The upper rotor of a small coaxial helicopter is driven from the bottom of its shaft by this gear. Take heights from the underside of its teeth.

- Pinion: 12 teeth, module 0.5, 20°, shift +0.35, from -0.5 to 3.3 mm, centres 24 mm.
- Shaft: 2.98 mm with two opposite flats; it ends at -5.
- An aluminium ring, 5.7 mm bore, from -4.4 to 0, holds two opposite M2 set screws at -2.3 that press on those flats.
- A bearing's inner ring, 4 mm across, starts at 4.0 and takes the rotor's lift of 3.4 N from the gear. The outer ring's face begins at 5.1 mm diameter and turns the other way, as does a gear whose underside is at 4.0.
- Peak torque 0.25 N m, 2,000 rpm, dry.
- 20,000 pieces a year.

The pinion and centres call for 84 teeth with a shift of -0.35. Acetal runs dry on brass and is moulded in one shot with the hub.

Threads in acetal would strip, so the screws stay in the metal ring and only pass through the gear. The hub below the teeth is 5.6 mm across and fits inside the ring. Two slots, 2.04 mm wide and open at the bottom, let it slide over the screws' line. The screw shanks push on the slot walls: 0.25 N m at about 2.15 mm radius is 58 N on each side. The ring stops the slotted hub from spreading.

Above, a cone narrows to a 4.6 mm nose at 4 mm height. It pushes on the bearing's inner ring and stays clear of the outer one.

A 1.4 mm web with six 8 mm windows saves mass, and the teeth are 3 mm wide, 1 mm from the next gear.

CAD program (FreeCAD, mm):

```python
"""Lower gear. The ring's two screws pass through the slots in its hub."""

import math
import FreeCAD as App
import Part
from FreeCAD import Vector

lead_in = 0.3
m2 = 2
small_bearing = (3, 6, 2.5, 4)
module = 0.5
gear_teeth = 84
shift = 0.35
backlash = 0.05
gear_w, gear_web, gear_rim_d, gear_window_d, gear_window_r, gear_windows = 3, 1.4, 37, 8, 12, 6
lower_gear_z, upper_gear_z = 38.5, 42.5
lower_gear_hub_d, lower_gear_hub_l, lower_gear_nose_d = 5.6, 4.5, 4.6
gear_screw_z = lower_gear_z - 2.3


def polar(r, angle, z=0):
    return Vector(r * math.cos(math.radians(angle)), r * math.sin(math.radians(angle)), z)


def mouth(d, z, way=1):
    """The lead-in of a bore on the z axis, which runs from z upward (1) or downward (-1)."""
    return Part.makeCone(d / 2 + lead_in, d / 2 - lead_in, 2 * lead_in, Vector(0, 0, z), Vector(0, 0, way))


def toothed(teeth, profile_shift):
    """The outline of an involute wheel, a tooth on the x axis."""
    pitch_r, pressure = module * teeth / 2, math.radians(20)
    base_r, tip_r, foot_r = pitch_r * math.cos(pressure), pitch_r + module * (1 + profile_shift), pitch_r - module * (1.25 - profile_shift)
    thickness = module * (math.pi / 2 + 2 * profile_shift * math.tan(pressure)) - backlash

    def half_angle(r):
        roll = math.acos(min(base_r / r, 1))
        return math.degrees(thickness / 2 / pitch_r + math.tan(pressure) - pressure - math.tan(roll) + roll)

    start_r, step, edges = max(base_r, foot_r), 360 / teeth, []
    radii = (start_r, (start_r + tip_r) / 2, tip_r)
    for k in range(teeth):
        rise, fall = ([polar(r, k * step + s * half_angle(r)) for r in radii] for s in (-1, 1))
        feet = [polar(foot_r, k * step + a) for a in (-half_angle(start_r), half_angle(start_r), step - half_angle(start_r))]
        if start_r > foot_r:
            edges.append(Part.LineSegment(feet[0], rise[0]))
        edges += [Part.Arc(*rise), Part.LineSegment(rise[2], fall[2]), Part.Arc(*fall[::-1])]
        if start_r > foot_r:
            edges.append(Part.LineSegment(fall[0], feet[1]))
        edges.append(Part.LineSegment(feet[1], feet[2]))
    return Part.Face(Part.Wire([e.toShape() for e in edges]))


def gear_wheel():
    """Teeth, rim and the web with its windows."""
    wheel = toothed(gear_teeth, -shift).extrude(Vector(0, 0, gear_w))
    wheel = wheel.cut(Part.makeCone(gear_rim_d / 2 - 0.2, gear_rim_d / 2, gear_w - gear_web, Vector(0, 0, gear_web)))
    windows = [
        Part.makeCylinder(gear_window_d / 2, gear_w + 2, polar(gear_window_r, k * 360 / gear_windows, -1))
        for k in range(gear_windows)
    ]
    return wheel.cut(windows)


nose_l = upper_gear_z - lower_gear_z
nose = Part.makeCone(lower_gear_nose_d / 2 + 1, lower_gear_nose_d / 2, nose_l)
hub = Part.makeCylinder(lower_gear_hub_d / 2, lower_gear_hub_l, Vector(0, 0, -lower_gear_hub_l))
gear = gear_wheel().multiFuse([nose, hub]).removeSplitter()

# The slot for the screws, open at the hub's lower end
slot_r = (m2 + 0.04) / 2
slot_top = gear_screw_z - lower_gear_z
slot_bottom = slot_top - 4
y = -lower_gear_hub_d
a, b = Vector(-slot_r, y, slot_bottom), Vector(-slot_r, y, slot_top)
c, d = Vector(slot_r, y, slot_top), Vector(slot_r, y, slot_bottom)
outline = Part.Wire([
    Part.LineSegment(a, b).toShape(),
    Part.Arc(b, Vector(0, y, slot_top + slot_r), c).toShape(),
    Part.LineSegment(c, d).toShape(),
    Part.LineSegment(d, a).toShape(),
])
gear = gear.cut(Part.Face(outline).extrude(Vector(0, 2 * lower_gear_hub_d, 0)))

bore = Part.makeCylinder(small_bearing[0] / 2, lower_gear_hub_l + nose_l + 2, Vector(0, 0, -lower_gear_hub_l - 1))
gear = gear.cut(bore)
gear = gear.cut(mouth(small_bearing[0] - 0.2, nose_l, -1))

result = gear.removeSplitter()
Part.show(result)
```
